Two cables, 20 mm and 6 mm over their PVC jackets, leave a flat plug box side by side, and this loose jaw presses both into a fixed steel jaw 15 mm long so that pulls of 100 N and 50 N never reach the solder; half of each, 75 N together, falls on this part. Taking the large cable's axis as datum, the fixed jaw's face is 6.6 mm away, with M3 threads 18.1 mm to the small cable's side and 13.1 mm to the other, and the small cable's axis is 12 mm to the side and 7 mm toward the fixed jaw. The box's cover lies 14 mm from the axis on the opposite side, the screw heads are 2.4 mm high, and the walls leave 22 mm and 16.5 mm to the sides; 2,000 are needed a year, for 0 to 60 C.

One jaw has to grip two cables of different size at the same moment, so its two pressing faces are set by the bite each jacket needs. The arch presses 1.2 mm into the large jacket. A flat foot beside it presses 0.4 mm into the small one and reaches 2 mm past that cable's middle. The foot stops 2.2 mm short of the fixed jaw, so tightening always acts on the cables.

The profile is laser-cut from 15 mm mild steel plate and nickel-plated. The 3.4 mm screw holes run across the plate and are drilled. Two grooves, 3 mm wide and 0.7 mm deep, leave three ribs in the arch against slip; the 18 mm disc that cuts them passes between the legs, which stand 20 mm apart.

The arch is 4 mm thick at its crown, 3.3 mm behind the grooves, and clears the cover by 1.2 mm. The ears end 9 mm from the axis, lower than the crown, so the screw heads stay 2.6 mm under the cover.

The part in FreeCAD (millimetres):

```python
"""Hood saddle. It presses both cables into the fixed jaw.

The large cable's axis runs along z at x = 23.5, y = 0, with z = 0 in the middle of the jaw's length.
y points up to the fixed jaw, and the small cable lies on the side toward x = 0.
"""

import FreeCAD as App
import Part
from FreeCAD import Vector

MAIN_D, BRANCH_D = 20, 6  # the two cables
EDGE = 0.5
M3_CLEAR = 3.4
MAIN_V = 23.5
BRANCH_Z = (MAIN_D - BRANCH_D) / 2
CLAMP_VS = (5.4, 36.6)
CLAMP_T = 15
CLAMP_EAR = 9
CLAMP_END = 3
CROWN_T = 4
MAIN_BITE = 1.2
BRANCH_BITE = 0.4
JAW_RIB_W, JAW_RIB_H, JAW_GROOVE_D = 3, 0.7, 18  # three ribs in each jaw

CLAMP_L = CLAMP_VS[1] - CLAMP_VS[0] + 2 * CLAMP_END
JAW_GROOVE_Y = (MAIN_D - JAW_GROOVE_D) / 2 - MAIN_BITE + JAW_RIB_H


def trough(d, depth):
    """The lower half of a round of diameter d, centred MAIN_BITE above the main cable's axis, with straight sides going up by depth."""
    r = d / 2
    z = -CLAMP_T / 2
    left = Vector(MAIN_V - r, MAIN_BITE, z)
    right = Vector(MAIN_V + r, MAIN_BITE, z)
    up = Vector(0, depth, 0)
    arc = Part.Arc(left, Vector(MAIN_V, MAIN_BITE - r, z), right).toShape()
    points = [right, right + up, left + up, left] if depth else [right, left]
    wire = Part.Wire([arc] + Part.makePolygon(points).Edges)
    return Part.Face(wire).extrude(Vector(0, 0, CLAMP_T))


feet = BRANCH_Z - BRANCH_D / 2 + BRANCH_BITE
saddle = Part.makeBox(
    CLAMP_L, feet + CLAMP_EAR, CLAMP_T,
    Vector(CLAMP_VS[0] - CLAMP_END, -CLAMP_EAR, -CLAMP_T / 2),
)
corners = [e for e in saddle.Edges if e.BoundBox.ZLength > CLAMP_T / 2]
saddle = saddle.makeFillet(EDGE, corners)
saddle = saddle.fuse(trough(MAIN_D + 2 * CROWN_T, 0)).removeSplitter()

# The main cable's seat; two grooves leave three ribs.
saddle = saddle.cut(trough(MAIN_D, MAIN_D))
for z in (-JAW_RIB_W, JAW_RIB_W):
    base = Vector(MAIN_V, -JAW_GROOVE_Y, z - JAW_RIB_W / 2)
    saddle = saddle.cut(Part.makeCylinder(JAW_GROOVE_D / 2, JAW_RIB_W, base))

for v in CLAMP_VS:
    base = Vector(v, -CLAMP_EAR, 0)
    saddle = saddle.cut(Part.makeCylinder(M3_CLEAR / 2, CLAMP_EAR + feet, base, Vector(0, 1, 0)))

result = saddle
Part.show(result)
```
